Inside the mouthpiece of a dog whistle, this piece blocks the bore except for one thin passage, which shapes the breath into a flat jet. It is fixed in a brass seat reamed to 4.7 mm H7, with 6.7 to 8.4 mm of outside diameter round it. Taking the seat's inner end as datum, a step there narrows the bore to 4.3 mm; a window opens the seat's top over the first 0.65 mm; the straight seat ends at 4.96 mm, and a 4.8 mm inlet follows to the mouth at 13.15 mm. The jet must strike a sharp lip 1.5 mm beyond the datum and 2.15 mm above the axis. Breath reaches 4 kPa, a cleaning tool may push with 50 N either way, and saliva is always present. The whistle uses one, so 200,000 are made a year.

A cylinder with one flat does the whole job: the flat and the seat's roof bound the passage, and the round part seals the rest. The flat lies 1.85 mm above the axis, so the passage is 0.5 mm high and its middle is 0.05 mm below the lip.

The material is lead-free C260 brass. At this volume the flat comes in the drawn rod, and each plug is only turned and parted.

The diameter is 4.735 mm js8, which is 0.014 to 0.044 mm tight in the seat. The step takes a push inward; toward the mouth only the fit holds. At the loosest, less 0.003 mm for smoothing, I estimate 76 MPa on 42 mm² at a friction of 0.15, or about 480 N before stress relief; I count on half of that after it.

The plug is 5 mm long. Each end has a 0.7 mm lead-in at 5 degrees, down to 4.61 mm, which enters the seat freely. The tight land therefore starts just past the window. Both ends are alike, so it goes in either way round.

The model, in CadQuery:

```python
"""Plug."""

from math import radians, tan
import cadquery as cq

SEAT_D = 4.7
PLUG_D, PLUG_L = SEAT_D + 0.035, 5  # js8 in H7: 0.014 to 0.044 tight, under the thick end of the mouthpiece
PLUG_LEAD, PLUG_LEAD_ANGLE = 0.7, 5
WINDWAY = 0.5  # height over the flat
FLAT_Z = SEAT_D / 2 - WINDWAY


def plug_outline():
    """A sealing land between two lead-ins."""
    land = PLUG_D / 2
    tip = land - PLUG_LEAD * tan(radians(PLUG_LEAD_ANGLE))
    return [(0, tip), (PLUG_LEAD, land), (PLUG_L - PLUG_LEAD, land), (PLUG_L, tip)]


plug = (
    cq.Workplane("XY")
    .polyline([(0, 0), *plug_outline(), (PLUG_L, 0)])
    .close()
    .revolve(360, (0, 0), (1, 0))
)

# floor of the windway
windway = (
    cq.Workplane("XY", origin=(PLUG_L / 2, 0, FLAT_Z))
    .rect(PLUG_L + 2, PLUG_D + 2)
    .extrude(PLUG_D)
)

result = plug.cut(windway)
```
